- The upper, height-adjustable half of a trailer's winch post.
- Datum: where the post's axis meets the drawbar's top. The axis leans forward 18 degrees.
- Lower half: a tube, 72 x 52 mm inside with the long side fore and aft, whose top is 295 mm up the axis. Two M10 pinch bolts press from the front at 110 and 250 mm, tightened to 10 to 15 Nm.
- Adjustment: 70 mm upward from the lowest setting, with both bolts still bearing.
- At the lowest setting, a level winch seat has its underside 552 mm above the datum. It is welded on. It is a channel of 4 mm sheet, 80 mm wide, whose flanges reach 31 mm down on both sides of the mast, and it has a 12 mm vent over the mast's bore.
- A 35 x 35 mm tube for the bow stop is welded to the rear face, 520 mm up the axis.
- Strap: 3 kN to the rear, up to 686 mm above the datum at the lowest setting, with 0.9 kN down.
- Salt water outdoors. Make 600 a year.

At the top setting the strap pulls about 0.47 m above the mouth of the lower tube, so the moment there is 3 x 0.47 = 1.4 kNm. Box tube of S355, 70 x 50 x 3 with the long side fore and aft, has 12.6 cm³ and sees about 113 MPa. It also leaves 2 mm of play in the lower tube, enough to slide after both have been galvanised.

The piece is sawn to 550 mm on its centre line. The top is cut at 18 degrees, so the seat lies level. The seat's flanges leave 11 mm on each side of the mast, too little for a MAG torch, so it is welded across the mast's front and rear only. The strap pulls up to 134 mm above these seams, which lie 74 mm apart: 3 x 134 / 74 = 5.4 kN on each, or about 70 MPa in a 3 mm fillet 38 mm long. The bottom is cut square and stands 30 mm above the datum at the lowest setting. Raised by 70 mm it is at 100, so the bolt at 110 still presses on it.

There are no height holes. Two bolts at about 6 kN each, gripping on two faces, hold some 3.6 kN by friction. The strap pushes the leaning mast down its axis with 3 x sin 18° + 0.9 x cos 18° = 1.8 kN, so any height can be set.

The part in FreeCAD (millimetres):

```python
"""Post mast. Origin in the middle of its lower end, z up its axis, x to the rear.

At the lowest setting the brief's datum lies 30 mm down the axis and 1 mm to the front.
"""

import FreeCAD as App
import Part
from FreeCAD import Vector
from math import cos, radians, sin


def sind(a): return sin(radians(a))


def cosd(a): return cos(radians(a))


RAIL = (40, 60, 2.5)
RAIL_Z = 500
RAIL_TOP = RAIL_Z + RAIL[1] / 2
POST_LEAN = 18
POST_FOOT = (80, 60, 4)
POST_MAST = (70, 50, 3)
MAST_FROM = 30
MAST_SHIFT = (POST_FOOT[0] - POST_MAST[0]) / 2 - POST_FOOT[2]
SEAT_Z = 1086
SEAT_T = 4
MAST_TO = (SEAT_Z - SEAT_T - RAIL_TOP - MAST_SHIFT * sind(POST_LEAN)) / cosd(POST_LEAN)


def rounded_bar(width, height, radius, length):
    bar = Part.makeBox(width, height, length, Vector(-width / 2, -height / 2, 0))
    upright = [e for e in bar.Edges if abs(e.tangentAt(e.FirstParameter).z) > 0.9]
    return bar.makeFillet(radius, upright)


def box_section(width, height, wall, length):
    outer = rounded_bar(width, height, 2 * wall, length)
    inner = rounded_bar(width - 2 * wall, height - 2 * wall, wall, length)
    return outer.cut(inner)


size = POST_MAST
length = MAST_TO - MAST_FROM
end = -POST_LEAN

# side view of the mast, wider than the tube, with the leaning top end
rise = size[0] * sind(end) / cosd(end)
outline = Part.makePolygon([
    Vector(-size[0], -size[1], 0),
    Vector(size[0], -size[1], 0),
    Vector(size[0], -size[1], length + rise),
    Vector(-size[0], -size[1], length - rise),
    Vector(-size[0], -size[1], 0),
])
side = Part.Face(outline).extrude(Vector(0, 2 * size[1], 0))

result = box_section(*size, length + size[0]).common(side)
Part.show(result)
```
